A culture flask is emptied by pouring from its two glass sidearms, and a plain glass rim dribbles. This part gives the rim a clean pouring edge and is also the stop for the screw cap. Measured from the rim, the glass lip is 38.6 mm across for 2.2 mm, then ramps over 0.9 mm into a groove 37.4 mm across that ends 5.5 mm down.

The cap's ceiling lands 3 mm above the rim, closed at about 1.8 N·m. Its thread leaves about 42 mm of room around the part, and its sealing lip enters the 30 mm bore. The part must go on by hand, stay on while pouring and bear steam at 121 °C. The yearly need is 6,000.

It has to stretch over glass and then hold, so I mould it in PP, which takes the strain and the steam. The bore is 38.4 mm, stretched 0.1 mm a side on the lip. Below it a bead of 37.2 mm snaps into the groove. Passing the lip stretches the bead by 1.4 / 37.2 = 3.8%, little enough to push on by hand and to strip off a plain core without slides.

The bead's ramp bears on the groove's ramp and draws the ring down onto the rim. Above the rim the inside flares out to an edge less than 1 mm thick, where the stream breaks off. This edge stands 3 mm high, just where the cap's ceiling lands. The outside is 41.6 mm at most, inside the cap's thread, and drafted 1°.

The model, in FreeCAD:

```python
"""Pouring ring."""

from math import radians, sin, tan

import FreeCAD as App
import Part
from FreeCAD import Vector

DRAFT = 1  # degrees, on mouldings
LIP_R, LIP_H, LIP_LEDGE, LIP_RAMP, LIP_GROOVE = 19.3, 5.5, 2.2, 0.9, 0.6  # seat of the pouring ring
POUR_R, POUR_TIGHT = 20.8, 0.1  # the ring clears the crests of the cap's thread, and is stretched on by this much a side
SEAL_H = 3  # ceiling to rim, and the height of the pouring ring above the rim, which the ceiling lands on and clamps


def taper(height):
    return height * tan(radians(DRAFT))


def outline(points):
    """A face in XZ through the corners (u, v), or (u, v, radius) where one is rounded."""
    corners = [Vector(point[0], 0, point[1]) for point in points]
    bends = []  # each corner as (start, middle, end) of its arc, or as its one point
    for i, (corner, point) in enumerate(zip(corners, points)):
        if len(point) == 2:
            bends.append((corner,))
            continue
        radius = point[2]
        back = (corners[i - 1] - corner).normalize()
        ahead = (corners[(i + 1) % len(corners)] - corner).normalize()
        half = back.getAngle(ahead) / 2
        start = corner + back * (radius / tan(half))
        middle = corner + (back + ahead).normalize() * (radius / sin(half) - radius)
        end = corner + ahead * (radius / tan(half))
        bends.append((start, middle, end))
    edges = []
    for bend, following in zip(bends, bends[1:] + bends[:1]):
        if len(bend) == 3:
            edges.append(Part.Arc(*bend).toShape())
        edges.append(Part.LineSegment(bend[-1], following[0]).toShape())
    return Part.Face(Part.Wire(edges))


def turned(points):
    """The profile (r, z) revolved about Z."""
    return outline(points).revolve(Vector(0, 0, 0), Vector(0, 0, 1), 360)


# z = 0 lies on the glass rim; the bead's ramp bears on the groove's and draws the ring down
seat_r, bead_r, foot = LIP_R - POUR_TIGHT, LIP_R - LIP_GROOVE - POUR_TIGHT, 0.5 - LIP_H
bead_z = -LIP_LEDGE - LIP_RAMP

result = turned([
    (seat_r - 1.4, 0), (seat_r, 0, 0.7), (seat_r, -LIP_LEDGE, 1), (bead_r, bead_z, 1), (bead_r, bead_z - 0.8), (seat_r + 0.3, foot),
    (POUR_R, foot), (POUR_R - taper(SEAL_H - foot), SEAL_H), (POUR_R - 0.9, SEAL_H), (seat_r - 1.2, 0.7),
])
Part.show(result)
```
